Air from the blower of a robot's dock leaves sideways and has to be turned down into a silencer, along an upright wall on which all three units are mounted. Take as datum the middle of the end of the blower's spigot, at the wall, with x to the right, z up and depth forward: the spigot points to the left, is 30 mm high and 50 deep, is open toward the wall, and has a passage of 26 x 48 mm; the silencer's top lies at z -46 and has a slot for a spigot 30 wide and 50 deep, centred at x -23. The wall offers screw bosses at x 1, z 33 and at x -45, z -10, the air is warm and carries fine dust, and 100,000 ducts a year are needed.

The wall can serve as the duct's fourth side, so I make an elbow that is open at the back. It comes off a plain core, drawn forward, in ABS with 2 mm walls.

At the blower's end the spigot reaches 5 mm into a raised collar, through a notch in the collar's 2 mm side wall that leaves it 0.15 mm of play. At the lower end the duct has its own spigot, which reaches 4.5 mm into the silencer's slot. Its passage is again 26 x 48 mm, so the air isn't throttled between the two joints. The outer side of the bend is rounded with radii of 22 and 40 mm, to lead the air round, and the front upper edge is rounded too.

Two ears, 2.5 mm thick, lie on the wall's bosses. A narrow flange runs across the foot, just above the silencer.

The part in CadQuery (millimetres):

```python
"""Exhaust duct. The brief's datum lies at x -129, y 48, z 372 here, and forward is -y. The frame is the brief's wall."""

import math
import cadquery as cq

DRAFT = 0.6
WALL = 2
DOCK_WALL = 2.5
CLEAR = 3.2
FRAME_Y = 48
EXHAUST_SCREWS = [(-128, 405), (-174, 362)]
NECKS = {"exhaust": (-114, 372, 30, 30), "silencer": (-152, 326, 30, 9)}
NECK_Y = -2
NECK_PLAY = 0.15


def polar(r, angle, at=(0, 0)):
    return (at[0] + r * math.cos(math.radians(angle)), at[1] + r * math.sin(math.radians(angle)))


def tan(angle):
    return math.tan(math.radians(angle))


def poly(plane, corners, grow=0):
    """A convex outline through corners (u, v) or (u, v, radius), counter-clockwise, grown by an offset."""
    spots = [cq.Vector(*c[:2]) for c in corners]
    for k, at in enumerate(spots):
        a = (at - spots[k - 1]).normalized()
        b = (spots[(k + 1) % len(spots)] - at).normalized()
        half = a.getAngle(b) / 2
        out = cq.Vector(a.y + b.y, -a.x - b.x).normalized()
        at = at + out * (grow / math.cos(half))
        radius = max(corners[k][2] + grow, 0.2) if len(corners[k]) > 2 else 0
        leg = radius * math.tan(half)
        start, end = at - a * leg, at + b * leg
        plane = plane.lineTo(start.x, start.y) if k else plane.moveTo(start.x, start.y)
        if radius:
            middle = at - out * (radius * (1 / math.cos(half) - 1))
            plane = plane.threePointArc((middle.x, middle.y), (end.x, end.y))
    return plane.close()


def rect(u0, u1, v0, v1):
    return [(u0, v0), (u1, v0), (u1, v1), (u0, v1)]


def about(u, v, wide, high):
    return rect(u - wide / 2, u + wide / 2, v - high / 2, v + high / 2)


def prism(corners, end, grow=0):
    """The outline, from the frame to y = end, narrowing by the draft."""
    levels = [(FRAME_Y, grow), (end, grow - (FRAME_Y - end) * tan(DRAFT))]
    wires = [poly(cq.Workplane("XZ", origin=(0, y, 0)), corners, g).val() for y, g in levels]
    return cq.Workplane(obj=cq.Solid.makeLoft(wires, True))


def neck(name, grow=0, through=""):
    """A duct's spigot, open toward the frame. Grown, it is the notch that takes it; shrunk, and longer along the axis `through`, its passage."""
    x, z, wide, high = NECKS[name]
    return prism(about(x, z, wide + 10 * (through == "x"), high + 10 * (through == "z")), NECK_Y - grow, grow)


def body(grow):
    outline = [(-125.5, 327, 2.6), (-125.5, 395, 4), (-147, 393, 22), (-171, 352, 40), (-175, 327, 4)]
    side = [(FRAME_Y + 5, 397.4), (-23, 396.4, 22), (-24.5, 300), (FRAME_Y + 5, 300)]
    return prism(outline, -30, grow).intersect(
        poly(cq.Workplane("YZ", origin=(-200, 0, 0)), side, grow - 2.4).extrude(100)
    )


def collar(grow):
    side = [(FRAME_Y + 5, 398), (-24, 397, 22), (-24, 351, 22), (FRAME_Y + 5, 350)]
    return prism(rect(-141, -123.8, 340, 405), -30, grow).intersect(
        poly(cq.Workplane("YZ", origin=(-150, 0, 0)), side, grow).extrude(30)
    )


def make_exhaust_duct():
    """An elbow, with a round collar at the blower's outlet and a flange on the silencer."""
    frame = cq.Workplane("XZ", origin=(0, FRAME_Y, 0))
    flange = [(u, v, 0.8) for u, v in rect(-172.8, -124, 326.3, 329.6)]
    duct = body(0).union(collar(0)).union(neck("silencer")).union(prism(flange, -24))

    # Screw ears on the rim that lies on the frame.
    for spot, toward in zip(EXHAUST_SCREWS, (-110, -30)):
        ear = cq.Workplane("XZ", origin=(0, FRAME_Y, 0)).pushPoints([polar(4, toward, spot)])
        duct = duct.union(ear.slot2D(8 + 2 * 4.2, 2 * 4.2, toward).extrude(DOCK_WALL))

    duct = (
        duct.cut(body(-WALL))
        .cut(collar(-WALL))
        .cut(neck("exhaust", NECK_PLAY))
        .cut(neck("silencer", -WALL, "z"))
    )
    return duct.cut(frame.pushPoints(EXHAUST_SCREWS).circle(CLEAR / 2).extrude(3))


result = make_exhaust_duct()
```
